We need the piece that closes a crane's column and carries its slewing spindle. Heights are from the floor, on the column's axis.

Below is a mild steel tube, 190 mm outside, 10 mm wall, cut square at 1075 mm. Above, the spindle's foot sits at 1100 mm: a flange 172 mm across and 20 mm thick, with eight clearance holes for M12 on a 148 mm circle, the first at 0 degrees. Under it is a centring spigot of 120 h6, 8 mm long. Two cables, 8 and 6.5 mm, pass up the middle.

The spindle tilts with 7.4 kNm as it turns, so the joint to the tube must be as strong as the tube, and the worst screw pulls 25 kN. 120 a year.

The joint to the tube sees alternating bending, so I weld it through the wall. A 45 degree bevel, 9 mm deep, with a 2 mm root gap opens the groove. A spigot of 169.3 mm, 10 mm long, centres the piece in the 170 mm bore and backs the root. The weld then carries the tube's own 30 MPa.

Above the joint the plate is 25 mm thick. The eight M12 threads are 24 mm deep, twice their diameter, because S235 is soft and a screw pulls 25 kN. They are tapped after welding.

The spindle's seat is turned to 120.2 mm and 10 mm deep. The 0.2 mm leaves room for the weld to shrink it, and the spare depth lets the flange sit on its face. A 112 mm bore passes the cables. All of it is round, so it is turned from hollow bar.

The model, in CadQuery:

```python
"""Column top. A single-bevel butt, welded through the tube's whole wall against the spigot: 30 MPa at rated load and full reach.
The groove is drawn without the weld that fills it flush. z = 0 is the spigot's lower end, 1065 mm above the floor"""

import math
import cadquery as cq

PITCH = {12: 1.75}
TAP_DRILL = {12: 10.2}
COLUMN_D = 190
COLUMN_WALL = 10
COLUMN_TOP_T, COLUMN_SPIGOT = 25, 10
ROOT_FACE, ROOT_GAP = 1, 2  # of the bevel for the column top's weld
SPINDLE_CIRCLE = 148
SPINDLE_SCREWS = 8


def tapped(size, depth):
    """What drill and tap take out, downwards from the origin."""
    r = TAP_DRILL[size] / 2
    drill_depth = math.ceil(depth + 2 * PITCH[size] + 0.6 * r)
    return (
        cq.Workplane("XZ")
        .polyline([(0, 0), (size / 2, 0), (size / 2, -depth), (r, -depth), (r, 0.6 * r - drill_depth), (0, -drill_depth)])
        .close()
        .revolve(360, (0, 0, 0), (0, 1, 0))
    )


COLUMN_TOP_H, SPINDLE_SPIGOT = COLUMN_SPIGOT + COLUMN_TOP_T, 120  # h6
COLUMN_SEAT = SPINDLE_SPIGOT + 0.2  # room for the shrinkage of welding
BORE_D, SEAT_DEPTH = 112, 10
BEVEL = COLUMN_WALL - ROOT_FACE
BEVEL_TOP, ROOT_R, SPIGOT_R = COLUMN_SPIGOT + ROOT_GAP + BEVEL, COLUMN_D / 2 - BEVEL, COLUMN_D / 2 - COLUMN_WALL - 0.35

outer = [
    (SPIGOT_R - 1, 0),
    (SPIGOT_R, 1),
    (SPIGOT_R, COLUMN_SPIGOT),
    (ROOT_R, COLUMN_SPIGOT),
    (ROOT_R, COLUMN_SPIGOT + ROOT_GAP),
    (COLUMN_D / 2, BEVEL_TOP),
    (COLUMN_D / 2, COLUMN_TOP_H - 1),
    (COLUMN_D / 2 - 1, COLUMN_TOP_H),
]
bore = [
    (COLUMN_SEAT / 2 + 1, COLUMN_TOP_H),
    (COLUMN_SEAT / 2, COLUMN_TOP_H - 1),
    (COLUMN_SEAT / 2, COLUMN_TOP_H - SEAT_DEPTH),
    (BORE_D / 2 + 1, COLUMN_TOP_H - SEAT_DEPTH),
    (BORE_D / 2, COLUMN_TOP_H - SEAT_DEPTH - 1),
    (BORE_D / 2, 1),
    (BORE_D / 2 + 1, 0),
]

screw_hole = tapped(12, 24).val()
holes = (
    cq.Workplane("XY", origin=(0, 0, COLUMN_TOP_H))
    .polarArray(SPINDLE_CIRCLE / 2, 0, 360, SPINDLE_SCREWS)
    .eachpoint(lambda loc: screw_hole.moved(loc), useLocalCoordinates=True)
)

result = (
    cq.Workplane("XZ")
    .polyline(outer + bore)
    .close()
    .revolve(360, (0, 0, 0), (0, 1, 0))
    .cut(holes)
)
```
